We need the left front post of a wafer grinder's welded frame, 60 a year. Datum: x right from the machine's middle, y back from its front, z up from the floor.

The post stands on the plinth at z 170 and carries the top rail at z 1720. Frame tubes 60 mm square meet it: two from the right at x −520, z 360 and 720, and one from behind at y 140, z 720. Sheet parts bear on its left side, x −580, and its front, y 80.

Screws from the left:
- door hinges, M5: y 127, z 909, 971, 1619, 1681
- covers, M4: y 121, z 190, 668; y 99, z 850, 1280, 1690

Screws from the front, M5, x −535:
- front cover: z 220, 720
- balancer of the sliding cassette door, 20 N: z 1242, 1264

The door weighs about 10 kg, with its middle 0.5 m from the hinges. The place is dry.

The post joins plinth and top rail, and it also has to hold a door, a balancer and several covers without brackets. I saw it from 60 × 60 × 5 tube in S235, 1720 − 170 = 1550 mm long. At 60 mm its sides lie exactly where the sheet parts bear and where the other tubes end.

The wall is set by the threads, not by the load. The door pulls its upper hinge, and pushes its lower one, with only 100 N × 0.5 m / 0.71 m = 70 N. But 5 mm gives six turns of M5 and seven of M4 straight in the tube. A 3 mm wall would leave fewer than four turns of M5.

The corners have a radius of 10, so each side is flat over 40 mm. The hinge holes at y 127 come closest to the edge of that flat, which ends at y 130.

The 13 holes are tapped after welding, so that the heat can't pull them out of place. Then the frame is painted.

CAD program (FreeCAD, mm):

```python
"""Left front post."""

import FreeCAD as App
import Part
from FreeCAD import Vector

X, Y, Z = Vector(1, 0, 0), Vector(0, 1, 0), Vector(0, 0, 1)


def span(size, middle=0):
    return middle - size / 2, middle + size / 2


HEIGHT = 1800
TUBE_R = 10
PLINTH_Z = (70, 170)
PROFILE, FRAME_WALL = 60, 5
POST_X, POST_Y = 550, 110
FRAME_X, FRAME_TOP = POST_X + PROFILE / 2, 1780
POST_TOP = FRAME_TOP - PROFILE
SLOT_OFF = 15
COVER_EDGE = 10
SKIRT_Z, BELT_Z, SEAM = 70, 790, 2
LIP_SCREW = SEAM / 2 + COVER_EDGE  # from the middle of a post
POST_FRONT = POST_Y - PROFILE / 2
PILLAR_SCREW_Z = (850, 1280, 1690)
CAP_X = POST_X - SLOT_OFF
CAP_Z = 720
FRONT_FOOT_Z = CAP_Z - 500  # reached through an opening in the front cover
BALANCER_Z = (800, 1230)
LOWER_COVER_SCREW_Z = (SKIRT_Z + 120, BELT_Z - SEAM - 120)
HINGE_H = 44
HINGE_FOOT = 24
HINGE_END = 150


def square_bar(size, radius, ends, at):
    """A square bar along z with rounded corners."""
    corner = Vector(at[0] - size / 2, at[1] - size / 2, ends[0])
    bar = Part.makeBox(size, size, ends[1] - ends[0], corner)
    upright = [e for e in bar.Edges if e.BoundBox.ZLength > size]
    return bar.makeFillet(radius, upright)


def square_tube(size, wall, ends, at):
    outside = square_bar(size, TUBE_R, ends, at)
    return outside.cut(square_bar(size - 2 * wall, TUBE_R - wall, ends, at))


def tapped(d, mouths, way):
    """Tapped holes through one wall of the tube."""
    return [Part.makeCylinder(d / 2, 2 * FRAME_WALL, mouth, way) for mouth in mouths]


side = -1
ends = (PLINTH_Z[1], POST_TOP)
at = (side * POST_X, POST_Y)

tube = square_tube(PROFILE, FRAME_WALL, ends, at)

# Outer side: door hinges, lower cover and pillar
hinge_z = [z for middle in (HEIGHT - HINGE_END, BELT_Z + HINGE_END) for z in span(HINGE_H + 18, middle)]
holes = tapped(5, [Vector(side * FRAME_X, POST_Y + HINGE_FOOT - 7, z) for z in hinge_z], X * -side)
holes += tapped(4, [Vector(side * FRAME_X, POST_Y + LIP_SCREW, z) for z in LOWER_COVER_SCREW_Z], X * -side)
holes += tapped(4, [Vector(side * FRAME_X, POST_Y - LIP_SCREW, z) for z in PILLAR_SCREW_Z], X * -side)

# Front: front cover and balancer
front_z = (CAP_Z, FRONT_FOOT_Z, BALANCER_Z[1] + 12, BALANCER_Z[1] + 34)
holes += tapped(5, [Vector(side * CAP_X, POST_FRONT, z) for z in front_z], Y)

result = tube.cut(holes)
Part.show(result)
```
